A robot cat listens through a small hole in its face while gears run in the same head. The microphone needs a holder that keeps their noise out. Measure from the inside of the face wall.

- Microphone: a round can, 6.0 mm across and 2.7 mm long, with a 0.2 mm cloth on its front. Two solder pads on its back reach 1.75 mm from the centre, and leads are soldered on before fitting.
- Face: a 1.5 mm sound hole, centred in a round seat 8.0 mm across and 3 mm deep.
- Behind the wall there are 7 mm of room.
- Sound should reach the can only through the hole.
- It is pushed in by hand, without glue, and must not let the can slip out backwards.
- 30,000 a year.

Noise travels through any hard contact, so the can should touch only something soft. A silicone sleeve does that, and it can be pressed in a plain two-part mould because silicone stretches off its core.

The bore is 5.7 mm, so the sleeve stretches about 5% over the 6.0 mm can and grips it. The outside is 8.1 mm, and about 8.3 mm once the can is in. The stretch thins the wall from 1.2 mm to about 1.16 mm. Between the can and the 8.0 mm seat there is 1.0 mm for it, so the silicone is squeezed by about 14%. That takes a firm push by hand, and a soft grade, about 40 Shore A. Friction holds both joints without glue.

In front of its seat for the can the sleeve is 3.5 mm long, 0.8 mm more than the can. Its front rim meets the face wall and seals round the sound hole, while the cloth stays clear of the wall.

At the back a lip 1 mm thick closes in to 4.4 mm. It keeps the can from slipping out, and still leaves the solder pads and leads free. The whole sleeve is 4.5 mm long, well inside the room behind the wall.

The part in CadQuery (millimetres):

```python
"""Microphone boot. Stretched 5% over the capsule, which its lip keeps in from behind.

z = 0 is at the back of the can, 3.5 mm behind the inside of the face wall; +z points to the wall.
"""

import cadquery as cq

ELECTRET_MIC_D = 6  # diameter of the can
ELECTRET_MIC_H = 2.7  # height of the can, without terminals and cloth (0.2)
BOOT_D = 8
BOOT_LIP = 1
BOOT_H = ELECTRET_MIC_H + 0.8

boot = (
    cq.Workplane("XY")
    .workplane(offset=-BOOT_LIP)
    .circle((BOOT_D + 0.1) / 2)
    .circle((ELECTRET_MIC_D - 1.6) / 2)
    .extrude(BOOT_LIP + BOOT_H)
)
can = cq.Workplane("XY").circle((ELECTRET_MIC_D - 0.3) / 2).extrude(BOOT_H)

result = boot.cut(can)
```
